- Job: hold a 20 mm pivot pin square in the side tube of a welded base frame. A lift lever swings on the pin's free end.
- Side tube: steel, 60 mm wide, 50 high, 3 mm wall. The pin crosses it at mid-height.
- Datum: the tube's outer face. The pin's head bears there.
- The lever's near face lies 77 mm inboard of the datum. A 3 mm shim washer, 20 x 28, and 0.5 mm of play go between lever and sleeve.
- Load: 2.5 kN across the pin, at the middle of the 10 mm thick lever.
- The opposite side tube carries a twin on the same axis. Welding moves both.
- 320 a year. Dry indoor use.

The pin is loaded beyond the tube, so two holes in 3 mm walls would carry it on narrow edges and wear. A sleeve right through the tube gives it a long seat.

Its length follows from the stack: 77 - 3 - 0.5 = 73.5 mm. The outer end is flush with the tube, where the pin's head bears. The inner end stands 13.5 mm out of the tube and brings the support to within 8.5 mm of the lever's middle. The bending moment is then only 2.5 kN x 8.5 mm = 21 N m.

The outside is 28 mm, the size of the shim, so the washer bears on the whole end face. That leaves a wall of about 4 mm round the bore.

It is turned from S235 bar, which welds readily to the tube. The bore is left under size and reamed to 20.03 in line with its twin after welding. All edges have 0.5 mm chamfers.

The model, in CadQuery:

```python
"""Pin sleeve."""

import cadquery as cq

TUBE_X = 344
TUBE_W = 60
TUBE_OUT = TUBE_X + TUBE_W / 2
LEVER_X = 292
LEVER_T = 10
SHIM_T = 3
SLEEVE_X = LEVER_X + LEVER_T / 2 + SHIM_T + 0.5

d = 28
bore = 20.03
length = TUBE_OUT - SLEEVE_X
edge = 0.5

result = (
    cq.Workplane("XY")
    .circle(d / 2)
    .circle(bore / 2)
    .extrude(length)
    .faces("<Z or >Z")
    .edges()
    .chamfer(edge)
)
```
